This plate joins the left wheel of a small dropped rover to its decks. Datum: the axle, at the plate's outer face. Two a year.

- Gearmotor inside: two M3 screws, 8.5 mm fore and aft of the axle.
- Wheel stub outside, 32 mm square: 9.5 mm spigot, 1.7 long, pointing inward on the axle, four M3 screws at radius 18, at 45°.
- Top deck's underside 28 up: M3 screws from above at ±13.5 fore and aft, 15 inward. A spacer starts 21 inward.
- Bottom deck's upper face 43.1 down, between lips 33.8 fore and aft: M3 screws from below pass through at ±28, 11 inward, into tapped 8 mm posts, whose feet are 41.2 down.
- Rear plate's front face 46 rearward: M3 screws from behind at heights −14 and +6, 11 inward.
- Circuit boards start 4 inward.
- Landing: 1,070 N down from the decks, carried by the tyre 18 outside the datum. Wing opening: 250 N, up and inward at 45°, on the top screws.
- Keep it light.

Three neighbours meet this plate at right angles, so one sheet with three flanges replaces a plate with brackets and their screws. It is laser-cut and folded; two a year justify no tool.

The landing load bends the plate, because the tyre stands 18 mm outside it. I take 6061-T6, 1.9 mm thick, for its yield of about 275 MPa. I estimate 200 MPa away from the screws; a drop must confirm it. This temper cracks in tight bends, so the inside radius is 5.7 mm, three times the thickness.

The top flange is 20 long and stops 1 mm short of the spacer. The bottom one is 15 long and the rear one 16. Top and rear flanges have 4.2 mm holes for clinch nuts, since loose nuts there would be hard to hold. The bottom holes are plain, 3.4 mm. The rear holes start only 1.3 mm beyond the bend, so flange holes are drilled after folding.

Two windows save mass. Both lie at least 6 mm outside the stub's square.

CAD program (CadQuery, mm):

```python
"""Left side plate."""

import math

import cadquery as cq

SIDE_T = 1.9
BEND_R = 5.7
TRAY_T = 1.21
BOARD_T = 1.6
M3_CLEAR = 3.4
MOTOR_HOLE_R = 8.5
SIDE_OUT = 83  # from the rover's middle to the plate's outer face; TOP_SCREW_X, BOTTOM_POST_X and REAR_SCREW_X also count from that middle
STUB_SCREW_R = 18
UPPER_L = 31
LOWER_L = 20
POST_L = 15
TOP_Z = 28
PROCESSOR_Z = TOP_Z - UPPER_L - BOARD_T
POWER_Z = PROCESSOR_Z - LOWER_L - BOARD_T
BOTTOM_Z = POWER_Z - POST_L - SIDE_T - TRAY_T  # the posts stand on the side plates' flanges, and the bottom deck lies beneath those
BOTTOM_FACE = BOTTOM_Z + TRAY_T
BOTTOM_POST_X, BOTTOM_POST_Y = 72, 28
TOP_SCREW_X, TOP_SCREW_Y = 68, 13.5
SIDE_FRONT, SIDE_SHOULDER, SIDE_KNEE = -46, 12, -27
TOP_FLANGE_W, TOP_FLANGE_L, BOTTOM_FLANGE_W, BOTTOM_FLANGE_L = 40, 20, 64, 15
REAR_Y, REAR_FLANGE_L, REAR_FLANGE_LOW = 46, 16, -20
SIDE_WINDOWS, SIDE_WINDOW_R = [((-32.5, -3), 18, 27), ((28.5, -1), 13, 22)], 4  # middle, width, height
CLINCH_HOLE, SPIGOT_HOLE = 4.2, 9.8
REAR_SCREW_X = 72
REAR_SCREW_Z = (-14, 6)


def rounded_window(at, width, depth, radius):
    return cq.Workplane("XY").center(*at).rect(width, depth).extrude(SIDE_T).edges("|Z").fillet(radius)


def side_flanges():
    """Each flange of the left side plate: its outward way, where its outer face lies, its span, its length, and its holes (along, up, d)."""
    return [((0, 1), TOP_Z, (-TOP_FLANGE_W / 2, TOP_FLANGE_W / 2), TOP_FLANGE_L, [(k * TOP_SCREW_Y, SIDE_OUT - TOP_SCREW_X, CLINCH_HOLE) for k in (-1, 1)]),
            ((0, -1), -BOTTOM_FACE, (-BOTTOM_FLANGE_W / 2, BOTTOM_FLANGE_W / 2), BOTTOM_FLANGE_L, [(k * BOTTOM_POST_Y, SIDE_OUT - BOTTOM_POST_X, M3_CLEAR) for k in (-1, 1)]),
            ((1, 0), REAR_Y, (REAR_FLANGE_LOW, SIDE_SHOULDER), REAR_FLANGE_L, [(z, SIDE_OUT - REAR_SCREW_X, CLINCH_HOLE) for z in REAR_SCREW_Z])]


def side_web():
    """The flat of the left side plate between its bends; x is rearward, y up."""
    top, bottom, rear = (reach - BEND_R - SIDE_T for _, reach, *_ in side_flanges())
    web = (
        cq.Workplane("XY")
        .polyline([(SIDE_FRONT, SIDE_KNEE), (-BOTTOM_FLANGE_W / 2, -bottom), (BOTTOM_FLANGE_W / 2, -bottom), (rear, REAR_FLANGE_LOW), (rear, SIDE_SHOULDER),
                   (TOP_FLANGE_W / 2, top), (-TOP_FLANGE_W / 2, top), (SIDE_FRONT, SIDE_SHOULDER)])
        .close()
        .moveTo(0, 0).circle(SPIGOT_HOLE / 2)
        .polarArray(MOTOR_HOLE_R, 0, 360, 2).circle(M3_CLEAR / 2)
        .polarArray(STUB_SCREW_R, 45, 360, 4).circle(M3_CLEAR / 2)
        .extrude(SIDE_T)
    )
    for window in SIDE_WINDOWS:
        web = web.cut(rounded_window(*window, SIDE_WINDOW_R))
    return web


outer = BEND_R + SIDE_T
mid = math.sqrt(0.5)
up_dir = cq.Vector(0, 0, 1)
plate = side_web()
for way, reach, (start, end), length, bores in side_flanges():
    out, along = cq.Vector(*way, 0), cq.Vector(abs(way[1]), abs(way[0]), 0)
    flange = (
        cq.Workplane(cq.Plane(out * (reach - outer) + along * ((start + end) / 2), out, out.cross(up_dir)))
        .moveTo(0, 0)
        .threePointArc((outer * mid, outer - outer * mid), (outer, outer))
        .lineTo(outer, length)
        .lineTo(BEND_R, length)
        .lineTo(BEND_R, outer)
        .threePointArc((BEND_R * mid, outer - BEND_R * mid), (0, SIDE_T))
        .close()
        .extrude((end - start) / 2, both=True)
    )
    for at, up, d in bores:
        face = cq.Plane(out * reach + along * at + up_dir * up, along, out)
        flange = flange.cut(cq.Workplane(face).circle(d / 2).extrude(-SIDE_T))
    plate = plate.union(flange)

result = plate
```
